Motor controllers sit under an aluminium deck inside a sealed underwater housing. Their heat, up to about 40 W, must get from the deck to the rear flange, which touches the water. This piece makes that link and holds up the deck's rear end.

Datum: the housing's axis, x across, heights up.
- Deck: underside at -19.8, reaching x = ±97, with 3.4 mm holes at ±66 and ±90.5, in a row 4.8 mm in front of the flange.
- Flange: a flat ring, 181 to 204 mm in diameter, with M3 threads at (±85.9, -35.6) and (±35.6, -85.9).
- A tube of 203.2 mm bore slides over everything in front of the flange.
- Cables come through the middle: keep clear a radius of 80 mm below -29, and 55 mm either side of centre right up to the deck.

Dry inside. Two a year.

The heat wants a short, thick path with flat faces at both ends. A single arch of 6061 aluminium, 9.53 mm thick, gives it: flat on the flange behind, and touching the deck with its top edge. Thermal paste fills both joints.

The arch runs between radii of 84 and 100.8 mm. The outside clears the sliding tube by 0.8 mm, and the inside leaves the cables their room. Over the flange it touches from 90.5 to 100.8 mm, about 26 cm².

A bare ring would meet the deck only near its rim. So two ledges, 8 mm thick, run inward to x = ±58, and each carries 39 mm of the deck's width. Two M3 screws on each side press the deck down.

Laser cutting makes the outline, and the screw holes are drilled afterwards. The laser leaves the top edge ridged and a little out of square, so that edge is milled or filed flat before it meets the deck. The thickness leaves over 3 mm of metal on either side of the threads in its edge.

CAD program (OpenSCAD, mm):

```openscad
// Heat bridge. Carries the deck on two ledges and lies flat on the rear flange, with thermal paste in both joints.
//
// Here y is the height above the housing's axis, and z runs along that axis from the middle of the plate's thickness.

$fn = 96;
eps = 0.01;

SIDES = [-1, 1];
SCREW = 3;
CLEAR = 3.4;  // clearance drill
PITCH = 0.5;  // ISO metric coarse
DRILL_POINT = 118;
TRAY_CIRCLE = 186;
TRAY_HOLES = 8;
DECK_T = 4.76;
DECK_TOP = -15;
DECK_LOW = DECK_TOP - DECK_T;
SADDLE_R = 100.8;
SADDLE_IN = 84;
SADDLE_SCREW_X = 90.5;
SADDLE_THREAD = 8.5;
SADDLE_DRILLED = 10.5;

// leads the deck's heat into the rear flange
BRIDGE_T = 9.53;
LEDGE_X = 58;
LEDGE_T = 8;
LEDGE_R = 5;
LEDGE_SCREW_X = 66;

function polar(radius, angle) = radius * [cos(angle), sin(angle)];

TRAY_SCREWS = [for (k = [0 : TRAY_HOLES - 1]) polar(TRAY_CIRCLE / 2, 360 * (k + 0.5) / TRAY_HOLES)];
BRIDGE_BOLTS = [for (p = TRAY_SCREWS) if (p.y < 0) p];

// The room of a blind hole from z = 0 down, with the drill's point and its thread.
module drilled(d, depth, thread, thread_depth) {
    point = d / 2 / tan(DRILL_POINT / 2);
    rotate_extrude()
        polygon([
            [0, eps], [0, -depth - point], [d / 2, -depth],
            [d / 2, -thread_depth], [thread / 2, -thread_depth], [thread / 2, eps]
        ]);
}

module tapped(size, depth, drilled_to) {
    drilled(size - PITCH, drilled_to, size, depth);
}

// The part of a disc that lies below the height y.
module disc_below(r, y) {
    intersection() {
        circle(r, $fn = 360);
        translate([-r - 1, y - 2 * r]) square([2 * r + 2, 2 * r]);
    }
}

module way() {
    ledge_low = DECK_LOW - LEDGE_T;
    offset(r = -LEDGE_T / 2) offset(delta = LEDGE_T / 2)
        union() {
            offset(r = LEDGE_R) offset(delta = -LEDGE_R)
                disc_below(SADDLE_IN, ledge_low);
            square([2 * LEDGE_X, -4 * ledge_low], center = true);
        }
}

module bridge_face() {
    difference() {
        disc_below(SADDLE_R, DECK_LOW);
        way();
    }
}

module bridge() {
    difference() {
        linear_extrude(BRIDGE_T, center = true) bridge_face();

        for (p = BRIDGE_BOLTS)
            translate(p) cylinder(d = CLEAR, h = BRIDGE_T + 2 * eps, center = true);

        for (s = SIDES) {
            translate([s * SADDLE_SCREW_X, DECK_LOW, 0]) rotate([-90, 0, 0])
                tapped(SCREW, SADDLE_THREAD, SADDLE_DRILLED);
            translate([s * LEDGE_SCREW_X, DECK_LOW, 0]) rotate([-90, 0, 0])
                translate([0, 0, -LEDGE_T - eps])
                    cylinder(d = SCREW, h = LEDGE_T + 2 * eps);
        }
    }
}

bridge();
```
